- Closes one end of the cylinder of a pneumatic actuator and leads air from a duct into the bore. 20,000 a year, two per actuator; one shape should serve both ends.
- Datum: bore axis at the body's end face, z outward, mm.
- Body: face 83 wide, 100 high; bore Ø75, opening to Ø76.6 with a 30 degree lead-in; four M6 threads on 53 x 87.
- Air duct Ø4.5, 30.5 below the axis and 29.5 to one side: right at one end of the body, left at the other.
- Pressure: 10 bar, about 5.3 kN outward over bore and duct.
- An adjustable M6 stop screw on the axis takes 4.4 kN from the piston, 8.8 kN if set wrongly. It is locked by a nut outside, over a bonded washer, Ø13 and 1.6 thick, that seals the thread.
- The piston's stop button, Ø12, comes out to z 1.3.
- Outdoors, -20 to 80 °C.

One shape for both ends means the duct may appear on either side. So the seal groove runs round the bore and bulges out at four places, symmetrically, and the 6 mm deep hollow inside it joins duct and bore. The groove is 1.15 deep for a 1.5 mm cord, which is squeezed by 23%.

Die casting in A380 forms the groove, the hollow and the ribs at once; only the sealing faces are skimmed and the stop thread tapped. Walls are about 3.5 mm, with six ribs from the central boss under a dome 22.5 high. The boss gives the stop screw 12.5 mm of thread and ends at z 1.5, just clear of the piston's button.

Four lugs, 0.8 high, sit in the bore's lead-in and centre the cap. A recess in the dome takes the lock nut and its washer, which seals on the recess floor. The outside is powder coated.

CAD program (CadQuery, mm):

```python
"""End cap."""

from math import acos, asin, atan2, cos, degrees, hypot, pi, radians, sin, tan
import cadquery as cq

G14 = 13.16  # G1/4
PITCH = {5: 0.8, 6: 1, 8: 1.25, 10: 1.5, G14: 1.337}
CORE = {5: 4.2, 6: 5, 8: 6.8, 10: 8.5, G14: 11.8}  # tap drills
DRILL_POINT = 140
HEIGHT = 100
WAIST = 41.5
FLANK = 11
AXIS_Z = HEIGHT / 2
CAP_HOLES = (53, 87)
DUCT_X = 29.5
DUCT_Z = 19.5
FLANGE, SCREW_SEAT, SEAT_RADIUS, SCREW_HOLE = 9.5, 8, 6, 6.6
DOME_FOOT, DOME_TOP, DOME_HEIGHT, DOME_BLENDS = 40, 32.5, 22.5, (1, 2, 0.8, 0.8)
RECESS, RECESS_Z = 19, 14
CAP_WALL, CAP_ROOM, CAP_BOSS, CAP_BOSS_Z, RIB, RIBS = 3.5, 36, 12, 1.5, 3, 6  # the ribbed inside
SEAL_RADIUS = 39.2
SEAL_EAR = 4.3
SEAL_GROOVE = (2, 1.15)
SEAL_LAND, FLANGE_POCKETS, FLANGE_CORE = 2.3, (41, 95), 6  # coring of the flange
PILOT, PILOT_ANGLE = 0.8, 18  # four lugs centre the cap in the bore's lead-in


def slope(angle):
    return tan(radians(angle))


def polar(radius, angle):
    return radius * cos(radians(angle)), radius * sin(radians(angle))


def turned(points, angle=360):
    """The solid that an outline of (radius, z) sweeps about Z."""
    return cq.Workplane("XZ").polyline(points).close().revolve(angle, (0, 0), (0, 1))


def drill_depth(size, thread):
    return round(thread + 2.2 * PITCH[size], 1)


def tapped_hole(size, thread, sink=0.3):
    """A countersunk, tapped blind hole that goes down from z = 0."""
    major, core, depth = size / 2, CORE[size] / 2, drill_depth(size, thread)
    return turned([(0, 0), (major + sink, 0), (major, -sink), (major, -thread), (core, -thread), (core, -depth), (0, -depth - core / slope(DRILL_POINT / 2))])


def barrel_outline():
    """The section that body and caps share: flat top and base, flanks tangent to a round waist."""
    apex = WAIST / cos(radians(FLANK))
    top = apex - AXIS_Z * slope(FLANK)
    return (
        cq.Sketch()
        .polygon([(apex, 0), (top, AXIS_Z), (-top, AXIS_Z), (-apex, 0), (-top, -AXIS_Z), (top, -AXIS_Z), (apex, 0)])
        .vertices("<X or >X")
        .fillet(WAIST)
        .reset()
        .vertices("<Y or >Y")
        .fillet(1.2)
        .reset()
    )


def seal_outline(grow=0):
    """The line of the cap seal: round the bore, and out round the duct at any of four places, so that a cap fits either end."""
    reach, way = hypot(DUCT_X, AXIS_Z - DUCT_Z), degrees(atan2(AXIS_Z - DUCT_Z, DUCT_X))
    wrap = degrees(acos((SEAL_RADIUS - SEAL_EAR) / reach))

    def ring(angle):
        return polar(SEAL_RADIUS + grow, angle)

    def ear(middle, angle):
        (x, y), (dx, dy) = polar(reach, middle), polar(SEAL_EAR + grow, angle)
        return x + dx, y + dy

    last = wrap - way
    line = cq.Workplane("XY").moveTo(*ring(last))
    for middle in (way, 180 - way, 180 + way, 360 - way):
        start, end = middle - wrap, middle + wrap
        line = (
            line.threePointArc(ring((last + start) / 2), ring(start))
            .lineTo(*ear(middle, start))
            .threePointArc(ear(middle, middle), ear(middle, end))
            .lineTo(*ring(end))
        )
        last = end
    return line.close().val()


def ribbed_pockets(rim, floor):
    """A ring of pockets with ribs between them; rim and floor are (inner radius, outer radius, z)."""
    sections = []
    for (inner, outer, z), rib in ((rim, RIB + 1), (floor, RIB + 2)):
        inner_angle, outer_angle = (degrees(pi / RIBS - asin((rib - 1) / 2 / radius)) for radius in (inner, outer))
        sector = (
            cq.Workplane("XY", origin=(0, 0, z))
            .moveTo(*polar(outer, -outer_angle))
            .threePointArc((outer, 0), polar(outer, outer_angle))
            .lineTo(*polar(inner, inner_angle))
            .threePointArc((inner, 0), polar(inner, -inner_angle))
            .close()
        )
        face = cq.Face.makeFromWires(sector.val())
        sections.append(face.fillet2D(1.5, face.Vertices()).outerWire())
    pocket = cq.Workplane(obj=cq.Solid.makeLoft(sections, True))
    pocket = pocket.faces(">Z" if floor[2] > rim[2] else "<Z").edges().fillet(1)
    return [pocket.rotate((0, 0, 0), (0, 0, 1), i * 360 / RIBS) for i in range(RIBS)]


def cap_room():
    """What the die's core leaves hollow in a cap."""
    boss, floor = RECESS / 2 + CAP_WALL, RECESS_Z - CAP_WALL
    # The hollow reaches out over the duct; outside the seal two pockets lighten the flange
    pockets = (
        cq.Sketch()
        .rect(*FLANGE_POCKETS)
        .face(seal_outline(SEAL_LAND), mode="s")
        .vertices("<X or >X")
        .fillet(2)
        .reset()
        .face(seal_outline(-SEAL_LAND))
    )
    room = cq.Workplane("XY").placeSketch(pockets).extrude(FLANGE_CORE, taper=4).edges(">Z").fillet(0.8)
    room = room.union(turned([(0, FLANGE_CORE), (CAP_ROOM - 3, FLANGE_CORE), (boss - 1, floor), (0, floor)]))
    for pocket in ribbed_pockets((boss - 0.5, CAP_ROOM, FLANGE_CORE - 1), (boss + 0.3, DOME_TOP - 1.5, DOME_HEIGHT - CAP_WALL)):
        room = room.union(pocket)
    return room.cut(turned([(0, CAP_BOSS_Z), (CAP_BOSS / 2, CAP_BOSS_Z), (CAP_BOSS / 2 + 0.5, floor - 1), (CAP_BOSS / 2 + 1.5, floor), (0, floor)]))


def cap_shell():
    """The outside of a cap."""
    seats = (
        cq.Sketch()
        .rarray(CAP_HOLES[0] + 2 * SEAT_RADIUS, CAP_HOLES[1] + 2 * SEAT_RADIUS, 2, 2)
        .rect(4 * SEAT_RADIUS, 4 * SEAT_RADIUS)
        .reset()
        .vertices()
        .fillet(SEAT_RADIUS)
        .reset()
    )
    shell = (
        cq.Workplane("XY")
        .placeSketch(barrel_outline())
        .extrude(FLANGE, taper=1.5)
        .cut(cq.Workplane("XY", origin=(0, 0, SCREW_SEAT)).placeSketch(seats).extrude(FLANGE, taper=-10))
    )

    def outer_edge(edge):
        """Edges of the flange's top and of the seats' open sides, not those at the foot of the seats' walls."""
        middle = edge.Center()
        return edge.BoundingBox().zmin > SCREW_SEAT - 0.1 and (
            middle.z > FLANGE - 0.1 or abs(middle.x) > 32 or abs(middle.y) > AXIS_Z - 1
        )

    shell = shell.edges().filter(outer_edge).fillet(0.6)

    dome = [(DOME_FOOT, FLANGE), (DOME_TOP, DOME_HEIGHT), (RECESS / 2, DOME_HEIGHT), (RECESS / 2 - 0.5, RECESS_Z)]
    half = cq.Sketch().polygon(
        [(0, SCREW_SEAT), (DOME_FOOT + 0.6, SCREW_SEAT), (DOME_FOOT + 0.6, FLANGE), *dome, (0, RECESS_Z), (0, SCREW_SEAT)]
    )
    for corner, radius in zip(dome, DOME_BLENDS):
        half = half.vertices(cq.selectors.NearestToPointSelector((*corner, 0))).fillet(radius).reset()
    return shell.union(cq.Workplane("XZ").placeSketch(half).revolve(360, (0, 0), (0, 1)))


def seal_groove(depth=SEAL_GROOVE[1]):
    channel = cq.Sketch().face(seal_outline(SEAL_GROOVE[0] / 2)).face(seal_outline(-SEAL_GROOVE[0] / 2), mode="s")
    return cq.Workplane("XY").placeSketch(channel).extrude(depth)


def cap_pilots():
    """Lugs that carry the groove's inner wall on into the bore, between the seal's ears."""
    inner, outer = SEAL_RADIUS - SEAL_LAND, SEAL_RADIUS - SEAL_GROOVE[0] / 2
    lug = turned([(inner, 0), (outer, 0), (outer - PILOT * slope(30), -PILOT), (inner, -PILOT)], PILOT_ANGLE)
    return [lug.rotate((0, 0, 0), (0, 0, 1), i * 90 - PILOT_ANGLE / 2) for i in range(4)]


cap = cap_shell().cut(cap_room()).cut(seal_groove())
for pilot in cap_pilots():
    cap = cap.union(pilot)
cap = cap.cut(cq.Workplane("XY").rarray(*CAP_HOLES, 2, 2).circle(SCREW_HOLE / 2).extrude(FLANGE))
cap = cap.cut(tapped_hole(6, RECESS_Z).translate((0, 0, RECESS_Z)))

result = cap
```
